- Where it sits: between a robot's forearm tube and the socket of its first wrist joint.
- Datum: the socket's shoulder, z = 0, with z toward the tube. Sizes in mm.
- Socket: bore 38, contact face at z = 4.5 with a rim 57 across. Three 3 mm dowels stand 3.5 proud on a 44.5 circle at 30°, 150° and 255°.
- A V clamp, 72 outside, fills z 0.15 to 8.3. It pulls on a 15° flank starting at 57 across, z = 5.6, and needs a root of 51. Behind it lies a PTFE ring, 69 to 74 across, at z 8.4 to 9.4.
- Tube: bore 70 for the first 30 mm and 69 beyond, outside 75, its end at z = 26.5 behind a trim ring 2.5 thick. It's bonded, and a 3 mm pin at 180°, z = 38.5, sets its angle.
- Three leads pass through, up to 2 mm thick.
- Torque and bending: 45 N m peak each.
- 500 a year. Dry indoor use, in full view.

One end must match a clamped seam and the other a bonded tube, and both are round. It's therefore turned from thick 6061 tube in two chuckings, then painted on the visible body only. Both spigots, the seam's faces and the holes are masked, as paint would fill the seam's 0.03 mm of clearance a side and keep the adhesive off the metal.

- The seam end has a 37.94 mm spigot, a 57 mm rim and the 15° flank. Behind it the 51 mm root runs on to z = 9.5, which clears the PTFE ring and leaves the clamp free to draw in.
- The visible body is 76 mm across and ends at z = 24, where the trim ring sits.
- The tube end is a spigot of 69.88 mm, which leaves 0.06 mm of adhesive all round. It overlaps the tube by 27.5 mm, a bond of about 6,000 mm². At 45 N m the adhesive sees 45,000 / 35 / 6,000 = 0.21 MPa.
- The spigot is bored to 63 mm, which leaves 3.4 mm of wall for the pin. Only the seam end stays thick, with a 28 mm bore for the leads.
- Uneven dowel holes and the pin fix the wrist's angle to the forearm.

The part in CadQuery (millimetres):

```python
"""Wrist adapter."""

import math
import cadquery as cq

neck = 76
seam = 9.5
vee, vee_root, seam_face = 57, 51, 4.5
seam_dowel, dowel_circle, dowel_angles = 3, 44.5, (30, 150, 255)
pilot = 38
recess = 28
VEE_FLANK = 15
VEE_EDGE = 1.1
PILOT_LONG = 4
DOWEL_PROUD = 3.5
PLAY, SEAM_PLAY, GLUE, BREAK = 0.03, 0.06, 0.06, 0.5  # clearance of a pilot, a seam and a bonded seat, and a lead-in chamfer
DOWEL = (3, 8)
CROSS_PIN_Z = 12
TRIM_RING = (76.5, 2.5)
TUBE_LAP = 30
FORE_SEAT = 70
SPIGOT_BORE = 60
ADAPTER_LONG = 24


def polar(d, angle, z=0):
    return cq.Vector(d / 2 * math.cos(math.radians(angle)), d / 2 * math.sin(math.radians(angle)), z)


def chamfered(profile):
    """Diameter and z of each corner of a turned profile; a third number breaks that corner."""
    points = []
    for before, (d, z, *cut), after in zip(profile[-1:] + profile[:-1], profile, profile[1:] + profile[:1]):
        for other in (before, after) if cut else ():
            way = cq.Vector((other[0] - d) / 2, other[1] - z).normalized() * cut[0]
            points.append((d + 2 * way.x, z + way.y))
        points += [] if cut else [(d, z)]
    return points


def turned(profile):
    points = [(d / 2, z) for d, z in chamfered(profile)]
    return cq.Workplane("XZ").polyline(points).close().revolve(360, (0, 0, 0), (0, 1, 0))


FORE_SPIGOT = FORE_SEAT - 2 * GLUE
spigot = pilot - SEAM_PLAY
root_z = seam_face + VEE_EDGE + (vee - vee_root) / 2 * math.tan(math.radians(VEE_FLANK))
end = ADAPTER_LONG + TUBE_LAP

profile = [
    # Spigot, face and sloping rim
    (spigot, seam_face - PILOT_LONG, BREAK),
    (spigot, seam_face),
    (vee, seam_face),
    (vee, seam_face + VEE_EDGE),
    (vee_root, root_z),
    (vee_root, seam),
    (neck, seam, 0.3),
    (neck, ADAPTER_LONG, 0.3),
    (FORE_SPIGOT, ADAPTER_LONG),
    (FORE_SPIGOT, end, 1),
    (SPIGOT_BORE + 3, end, BREAK),
    (SPIGOT_BORE + 3, seam + 5),
    (recess, seam + 5, 2),
    (recess, seam_face - PILOT_LONG, 2),
]
piece = turned(profile)

# They lie unevenly, so that a seam goes together one way only.
ream, drill = seam_dowel + PLAY, 2.8
deep = DOWEL_PROUD + 0.5
dowel_hole = turned([
    (0, -0.05),
    (ream, -0.05),
    (ream, deep),
    (drill, deep),
    (drill, deep + 0.5),
    (0, deep + 0.5 + 0.3 * drill),
])
for angle in dowel_angles:
    piece = piece.cut(dowel_hole.translate(polar(dowel_circle, angle, seam_face)))

# Through one wall, for a pin that clocks the fore tube on its spigot
cross_pin_hole = (
    cq.Workplane("YZ", origin=(-neck / 2, 0, ADAPTER_LONG + TRIM_RING[1] + CROSS_PIN_Z))
    .circle(DOWEL[0] / 2)
    .extrude(DOWEL[1])
)

result = piece.cut(cross_pin_hole)
```
